One pin carries each barbell cup on its upright, 6,000 a year. Users pull it out and push it into another hole many times a week, often without looking.

Distances are from the upright's front face. The upright is a 76.2 mm square tube with 3 mm walls, and a 26 mm hole, a little less once painted, runs through front and rear. The cup's steel plate is 10 mm thick, with its back 6 mm in front of the face and a 20 mm hole for your part. The pin is fixed there for good, and its end must not show at the plate's front. Behind the upright there is 19 mm of room.

The barbell puts 2,225 N on the cup, at worst 96 mm in front of the face. The pin must stay in both walls under that tilt.

The tilt sets the steel. At the cup's plate, the load acts on a 90 mm lever: 2,225 × 90 = 200 N m. The spigot that enters the plate is 19.7 mm, so it sees 267 N/mm² before counting the fillet weld around the shoulder. S355 carries that; S235 doesn't.

The shank is 25 mm bright bar, which needs no turning on its length and leaves 1 mm of play in the hole before painting. At 92 mm long it spans the 6 mm gap and the tube and shows 10 mm behind, so both walls always carry it.

The shoulder sets the pin's depth in the plate for welding. The spigot is 6 mm long in a 10 mm plate, which leaves 4 mm for a plug weld from the front. Both ends have a 2 mm chamfer; the one on the shank helps it find the holes.

CAD program (FreeCAD, mm):

```python
"""Cup pin. Z = 0 is the shoulder, 6 mm in front of the upright's face; +Z points forward, into the cup's plate."""

import FreeCAD as App
import Part
from FreeCAD import Vector

PIN_D, PIN_L, PIN_CHAMFER, SPIGOT_HOLE, SPIGOT_L = 25, 92, 2, 20, 6
SPIGOT_D = SPIGOT_HOLE - 0.3

profile = Part.makePolygon([
    Vector(0, 0, -PIN_L),
    Vector(PIN_D / 2 - PIN_CHAMFER, 0, -PIN_L),
    Vector(PIN_D / 2, 0, -PIN_L + PIN_CHAMFER),
    Vector(PIN_D / 2, 0, 0),
    Vector(SPIGOT_D / 2, 0, 0),
    Vector(SPIGOT_D / 2, 0, SPIGOT_L - PIN_CHAMFER),
    Vector(SPIGOT_D / 2 - PIN_CHAMFER, 0, SPIGOT_L),
    Vector(0, 0, SPIGOT_L),
    Vector(0, 0, -PIN_L),
])
pin = Part.Face(profile).revolve(Vector(0, 0, 0), Vector(0, 0, 1), 360)

result = pin
Part.show(result)
```
